- The job: enclose the motor, potentiometer and board of a small servo, and carry the motor's heat outside.
- Datum: centre of the 40 x 20 mm outline that it shares with the layers above and below, corner radius 2. They are 15.5 mm apart.
- Motor: 17 mm can, upright at x −10, passing right through. It gives off about 1.3 W in lasting use and 18 W for up to 2 s.
- Potentiometer: 11 mm across at x 10. The board fills the space below it.
- Four 2 mm screws pass through at x ±17.6, y ±7.6 and clamp all the layers.
- The servo must drop through a 40.5 x 20.5 mm opening.
- Vibration, dust, wet grass.
- 10,000 a year.

Heat decides the material. In aluminium the whole outer surface, about 1,800 mm², helps to cool the motor, and the metal weighs only 176 mm² × 15.5 mm × 2.7 g/cm³ = 7.4 g.

Everything inside runs straight through, so the part can be one constant section: extruded, sawn to length, faced at both ends and anodised. At this volume that saves milling a deep bore from solid.

The motor bore is 17.4 mm, leaving a 0.2 mm gap all round for heat-conducting silicone. Bore, bay and the two screw channels beside the motor open into one another. The die then needs one core instead of four, and no thin wall stands between bore and bay. The other two screws pass through the bay's corners.

The outer wall is 1.25 mm at its thinnest, beside the screw channels. The tongues where bore and bay meet are rounded to 0.4 mm.

CAD program (build123d, mm):

```python
"""Middle case. z = 0 is the underside of the layer below, 4.5 mm under this part's lower face."""

import math
from build123d import *

CASE_L = 40
CASE_W = 20
CORNER_R = 2
COVER_TOP = 4.5
MIDDLE_TOP = 20
MOTOR_X = -10
SCREW_X, SCREW_Y = 17.6, 7.6
SCREW_HOLE = 2.3
CORNERS = [(i * SCREW_X, j * SCREW_Y) for i in (-1, 1) for j in (-1, 1)]
SLEEVE_WALL = 1.3
MOTOR_BORE = 17.4
BAY_X = -3.5
BAY_R = 0.4
TONGUE_R = 0.4


def case_outline(z, inset=0.0):
    with BuildSketch(Plane.XY.offset(z)) as outline:
        RectangleRounded(CASE_L - 2 * inset, CASE_W - 2 * inset, max(CORNER_R - inset, 0.6))
    return outline.sketch


def middle_void():
    """The one void of the extruded section: motor bore, bay and two open screw channels."""
    rear, side = CASE_L / 2 - SLEEVE_WALL, CASE_W / 2 - SLEEVE_WALL
    with BuildSketch() as void:
        with Locations(((BAY_X + rear) / 2, 0)):
            RectangleRounded(rear - BAY_X, 2 * side, BAY_R)
        with Locations((MOTOR_X, 0)):
            Circle(MOTOR_BORE / 2)
        for x, y in CORNERS[:2]:
            SlotCenterPoint(((x + MOTOR_X) / 2, y / 2), (x, y), SCREW_HOLE)
        fillet([v for v in void.vertices() if abs(math.hypot(v.X - MOTOR_X, v.Y) - MOTOR_BORE / 2) < 1e-3], TONGUE_R)
    return void.sketch


with BuildPart() as middle:
    with BuildSketch(Plane.XY.offset(COVER_TOP)):
        add(case_outline(0))
        add(middle_void(), mode=Mode.SUBTRACT)
    extrude(amount=MIDDLE_TOP - COVER_TOP)

result = middle.part
```
